House a drone's camera so that it can nod. Everything is measured from the pitch motor's output face and its axis. The motor is 28 mm across, with four M2 threads on an 18 mm circle and a 6 mm bore for the leads. The camera module is 44 long, 34 high and 32 wide; its lens, 22 across, stands 9 mm out of it, to 30 mm from the axis, and looks forward at a right angle to the axis, 25.5 mm from the face. The window is a glass disc, 28 by 1. A separate lid will close the far end, 48 mm from the face, and the module comes in that way, fixed to it. While nodding, nothing may reach further than 40 mm from the axis. Two lugs on the gimbal's arm, 15.5 to 19.5 mm from the axis, leave a gap of 154° centred straight aft, their tips 2 mm from the face; the arm itself lies 8 mm from it at the motor. Make the camera stop against them at 95° down and 35° up. Rain and dust; 120 a year.

The sweep limits the outline. A box of 65 by 44 mm with 8 mm corners turns within 36.2 mm of the axis and leaves room round the module inside its 2 mm walls. I sinter it in PA12, since it has details on three sides.

The motor's end is 3 mm thick, with four 2.4 mm holes and a 6 mm one for the leads. The screws go in from inside, before the module.

The glass sits in a recess 1 mm deep, half the wall, over a 25 mm opening. The ledge that remains is about 1.6 mm wide and carries the adhesive.

The range from 95° down to 35° up is 130°, and the gap is 154°, so the stop lug is 24° wide. It sits 30° below straight aft, because the middle of the range is 30° down. It stands 6 mm off the face and overlaps the arm's lugs by 4 mm.

Four corner posts take M2 inserts for the lid.

Left bare, the lid's flat rim would let rain and dust in, and so would the 6 mm hole, which opens outward through the motor's hollow shaft. I bed the lid in a bead of neutral-cure silicone, which follows the rim and passes inside the four inserts, so that water along the lid's screws stays out too. The bead has to be cut to open the housing again. The hole is filled with the same silicone round the leads, from inside and no deeper than the 3 mm wall, so that they stay free to twist in the shaft; the motor's four screw heads are covered with it. This is done before the module goes in, so the leads keep 60 mm of slack inside, to reach the module outside the open end, 45 mm away. The slack folds into the 6.5 mm between the module and the motor's end.

CAD program (CadQuery, mm):

```python
"""Camera housing. The motor's output face is at z = 20, the lid's end at z = -28; +y points down."""

import cadquery as cq

CLEAR = {2: 2.4, 2.5: 2.9, 3: 3.4, 4: 4.5}  # clearance drills
INSERT_D = 4
BOND = 0.1
SMALL_MOTOR = (28, 4, 4)
GIMBAL_PCD = 18
GIMBAL_BORE = 6
PITCH_RANGE = (-90, 30)
STOP_ARC, STOP_T, STOP_GAP, STOP_OVERLAP = 24, 4, 1.5, 4  # a stop lug's angle, thickness, gap to its motor and overlap with its mate
CAMERA, CAMERA_Y, CAMERA_R, CAMERA_BEVEL, CAMERA_WALL, LID_T = (65, 44), (-31, 20), 8, 2.5, 2, 3
WINDOW_D = 28
LID_SCREWS = [(x, z) for x in (26.5, -26.5) for z in (16, -16)]


def motor_seat(z, d):
    """The holes for a gimbal motor's four screws and for the leads through its shaft."""
    seat = cq.Workplane("XY", origin=(0, 0, z))
    bore = seat.circle(GIMBAL_BORE / 2).extrude(6, both=True)
    screws = seat.polarArray(GIMBAL_PCD / 2, 45, 360, 4).circle(CLEAR[d] / 2).extrude(6, both=True)
    return bore.union(screws)


def stop_lug(z, motor, foot, angle, arc=STOP_ARC):
    """An end stop that keeps a hand from winding up the leads: a lug beside a motor, on a foot that grows out of the motor's seat."""
    root, inner, height = motor[0] / 2 - 1, motor[0] / 2 + STOP_GAP, (sum(motor[1:]) + STOP_OVERLAP) / 2
    profile = [(root, -foot), (inner + STOP_T, -foot), (inner + STOP_T, height), (inner, height), (inner, 0), (root, 0)]
    return (
        cq.Workplane("XZ", origin=(0, 0, z))
        .polyline(profile)
        .close()
        .revolve(arc, (0, 0, 0), (0, 1, 0))
        .rotate((0, 0, 0), (0, 0, 1), angle - arc / 2)
    )


def camera_body():
    """Around the pitch axis, which runs along z; the lens looks to -x."""
    return (
        cq.Workplane("XY", origin=(0, 0, CAMERA_Y[0]))
        .rect(*CAMERA)
        .extrude(CAMERA_Y[1] - CAMERA_Y[0])
        .edges("|Z")
        .fillet(CAMERA_R)
        .faces("|Z")
        .edges()
        .chamfer(CAMERA_BEVEL)
    )


LENS_Y = sum(CAMERA_Y) / 2

rim = CAMERA_Y[0] + LID_T  # the lid is bedded here in neutral-cure silicone, inside the inserts
rim_plane = cq.Workplane("XY", origin=(0, 0, rim))
depth = CAMERA_Y[1] - rim - LID_T

posts = (
    rim_plane.pushPoints([(x * 1.1, y * 1.1) for x, y in LID_SCREWS])
    .rect(11, 9)
    .extrude(depth)
    .edges("|Z")
    .fillet(2.5)
)
cavity = (
    rim_plane.rect(CAMERA[0] - 2 * CAMERA_WALL, CAMERA[1] - 2 * CAMERA_WALL)
    .extrude(depth)
    .edges("|Z")
    .fillet(CAMERA_R - CAMERA_WALL)
    .cut(posts)
)
inserts = rim_plane.pushPoints(LID_SCREWS).circle(INSERT_D / 2 - 0.5).extrude(6)

window = cq.Workplane("YZ", origin=(-CAMERA[0] / 2, 0, LENS_Y))
window_seat = window.circle(WINDOW_D / 2 + BOND).extrude(1)
window_opening = window.circle(WINDOW_D / 2 - 1.5).extrude(CAMERA_WALL + 1)

housing = (
    camera_body()
    .copyWorkplane(rim_plane)
    .split(keepTop=True)
    .cut(cavity)
    .cut(inserts)
    .cut(window_seat)
    .cut(window_opening)
    .union(stop_lug(CAMERA_Y[1], SMALL_MOTOR, CAMERA_WALL, -sum(PITCH_RANGE) / 2))
    .cut(motor_seat(CAMERA_Y[1], 2))  # sealed from inside with silicone, round the leads and over the screw heads
)

result = housing
```
